A motor lead leaves the side of a machine's base and climbs into a column above. This part hides it on that short way. Datum: the shell's outer face, under the deck, on the column's centre line; x along the shell, y outward, z up.

- Overhead, the deck has a ledge 100 wide and 25 deep, which the part should continue downward.
- The lead, 5 thick, comes out of a 40 hole at x -16, z -43. The hole's rubber grommet is 43 across and stands 1.5 proud.
- It goes up through a 12 hole in the deck at x 0, y 16.
- The shell is 1.52 steel sheet, painted, and the joint to it shouldn't show.
- It carries no load but knocks. 200 a year.

To vanish into a painted steel shell, the cover is DC01 of the same 1.52 mm sheet. It is TIG welded on, ground flush and powder coated together with the shell.

It is one laser-cut blank with three flanges: two sides and a bottom. The back is open to the shell and the top is open to the deck, so neither needs metal.

Outside it measures 100 by 25 mm, in line with the ledge. That leaves 23.5 mm inside, enough for the deck hole, which reaches 22 mm out. The height of 70 mm puts the bottom flange 4 mm below the grommet's lip.

The flanges stop about 3 mm short of each lower corner, so that the bends don't run into one another. The inside bend radius equals the sheet thickness.

The part in OpenSCAD (millimetres):

```openscad
// Foot cover. Here z = 0 is the deck's top, 12 above the brief's datum, and x and y are both reversed: outward is -y.

$fn = 96;

SHEET = 1.52;

DECK_TOP = 220;
DECK_T = 12;
COLUMN_W = 100;
COLUMN_T = 25;
FOOT_COVER_Z = 138;

function both(half, middle = 0) = [middle - half, middle + half];

// The unit vector to the left of run k of a path.
function left(path, k) =
    let (run = (path[k + 1] - path[k]) / norm(path[k + 1] - path[k]))
    [-run.y, run.x];

// The path moved d to its left, its square left turns rounded; r is the radius at d = 0.
function rounded(path, d, r) =
    let (last = len(path) - 1)
    [
        path[0] + d * left(path, 0),
        for (k = [1 : last - 1])
            let (a = left(path, k - 1), b = left(path, k), centre = path[k] + r * (a + b))
            for (turn = [0 : 360 / $fn : 90])
                centre - (r - d) * (a * cos(turn) + b * sin(turn)),
        path[last] + d * left(path, last - 1)
    ];

// A bent strip, extruded along z. path gives the corners of one face; the metal lies to its left, and r is the inside radius.
module folded(span, path, t = SHEET, r = SHEET) {
    face = rounded(path, 0, r + t);
    back = rounded(path, t, r + t);
    translate([0, 0, span[0]])
        linear_extrude(height = span[1] - span[0])
            polygon(concat(face, [for (k = [len(back) - 1 : -1 : 0]) back[k]]));
}

module foot_cover() {
    half = COLUMN_W / 2;
    low = FOOT_COVER_Z - DECK_TOP;
    union() {
        // front and sides
        folded([low + 2 * SHEET, -DECK_T],
               [[-half, 0], [-half, -COLUMN_T], [half, -COLUMN_T], [half, 0]]);
        // front and bottom
        rotate([90, 0, 90])
            folded(both(half - 2 * SHEET),
                   [[-COLUMN_T, -DECK_T], [-COLUMN_T, low], [0, low]]);
    }
}

foot_cover();
```
